Pressed into the end of a 9.53 x 6.35 mm PFA tube, this sleeve seals the tube to a fitting's body against ultrapure water and acids, at 7 bar up to 60 °C, falling to 2.5 bar at 200 °C, and keeps it there against a 222 N pull. Taking the body's seat as datum, it meets inward a groove of 10.84/8.84 mm diameter, 3.6 mm deep, and a 45° cone, 0.5 mm deep, on a 6.96 mm bore; outward it stands in a socket that widens from 10.84 to 11.36 mm at 29.5 mm and ends, 11.64 mm wide, at 30 mm. A nut with a 9.93 mm hole presses on the tube with a 30° face, whose 11.13 mm rim is at 32.5 mm when first tight (290 N) and 0.9 mm further in at its stop (390 N); each of 20,000 fittings a year takes one sleeve.

Hot acid and a sealing fit both point to PFA, moulded between two axial cores so that no seam crosses the seals; side splits form the waist.

The tongue is 1.2 mm thick for the 1.0 mm groove and seals on both faces. At 3 mm long it stays 0.6 mm off the floor. Inside it, a 40° lip meets the 45° cone at the bore first.

A 24 mm collar lines the deep socket with 0.1 mm of play all round, so only the tongue grips. Its end stops the tube.

Beyond it the tube shrinks into an 8.35 mm waist behind a 9.35 mm bulge. Covered by the tube, the bulge is 11.7 mm across and cannot pass the nut's hole. The 30° nose starts at 32.0 mm, so the first tightening leaves 1.0 mm for a stretched wall of 1.2 to 1.3 mm.

The bore is 6.35 mm at the nose and widens inward for draft. A flat sunk 0.6 mm into the collar keeps the gate's stub clear of the socket.

The part in build123d (millimetres):

```python
"""Small sleeve."""

from math import radians, tan
from types import SimpleNamespace
from build123d import *

BORE_DRAFT = 0.5
BORE_SLOPE = tan(radians(BORE_DRAFT))
EDGE = 0.4
GROOVE_W = 1
BULGE_ROUND = 1
LAND = 0.2  # tip of nose and lip; the insertion tool's expansion ring opens the tube ahead of the nose
TONGUE_L, TONGUE_TIGHT, TONGUE_LEAD_IN = 3, 0.1, 0.3  # tight on each face, 0.2 on each diameter
COLLAR_PLAY = 0.1  # so that only the tongue grips
GATE_FLAT_L, GATE_SINK = 3, 0.6  # keeps the gate's stub off the socket's wall
LIP_ANGLE, LIP_TRAVEL = 40, 0.15  # the lip meets its 45 degree seat at the bore first, and can wedge in so far
SMALL = SimpleNamespace(
    name="Small", leg=Plane.XY,
    tube=9.53,  # takes 3/8 inch PFA tube, 9.53 x 6.35
    thread=18, pitch=1.5,  # maker's own stub trapezoidal thread, self-locking; drawn plain
    seat=11.2, collar=24,  # a solid neck is too thick to mould: the socket cores it out and the sleeve lines it
    cone=0.5, waist_wall=1, bulge=0.5, face_w=0.6,
    neck_d=21.2, shoulder=20.8, ring_d=23, ring_turn=125, window=13, rise=0.9, flick=0.55, heel=35,
    nut_at=26.5, nut_turn=21, nut_d=25.5, nut_l=24,
    rib_l=12, rib_r=1.1, long_rib_r=0.95, tab_w=2.2, tab_h=1)
p = SMALL

# Goes into the tube's end; z = 0 lies at the tip of the body's inner tube
outer, inner = p.socket_r + TONGUE_TIGHT, p.socket_r - GROOVE_W - TONGUE_TIGHT
lip, collar_r = p.cone - LAND, p.socket_r - COLLAR_PLAY
with BuildPart() as part:
    with BuildSketch(Plane.XZ) as section:
        Polygon((p.bore_r, p.tip), (p.lip_r, -lip), (p.lip_r + LAND, -lip),  # bore and lip
                (p.lip_r + LAND + (lip + LIP_TRAVEL) * tan(radians(LIP_ANGLE)), LIP_TRAVEL), (inner, LIP_TRAVEL),
                (inner, -TONGUE_L), (outer, -TONGUE_L), (outer, 0),  # tongue
                (collar_r, EDGE), (collar_r + p.collar * BORE_SLOPE, p.collar),  # relieved collar
                (p.waist_r, p.collar), (p.waist_r, p.waist),  # shoulder that stops the tube, and waist
                (p.crest_r, p.crest), (p.crest_r, p.nose), (p.bore_r + LAND, p.tip),  # bulge and nose
                align=None)
        chamfer(section.vertices().group_by(Axis.Y)[0], TONGUE_LEAD_IN)
        fillet(section.vertices().filter_by_position(Axis.Y, p.waist - EDGE, p.nose + EDGE), BULGE_ROUND)
    revolve(axis=Axis.Z)
    # Sunk flat for the gate
    with Locations((p.gate_r + GATE_SINK, 0, p.gate_at)):
        Box(2 * GATE_SINK, p.tube, GATE_FLAT_L, mode=Mode.SUBTRACT)

result = part.part
```
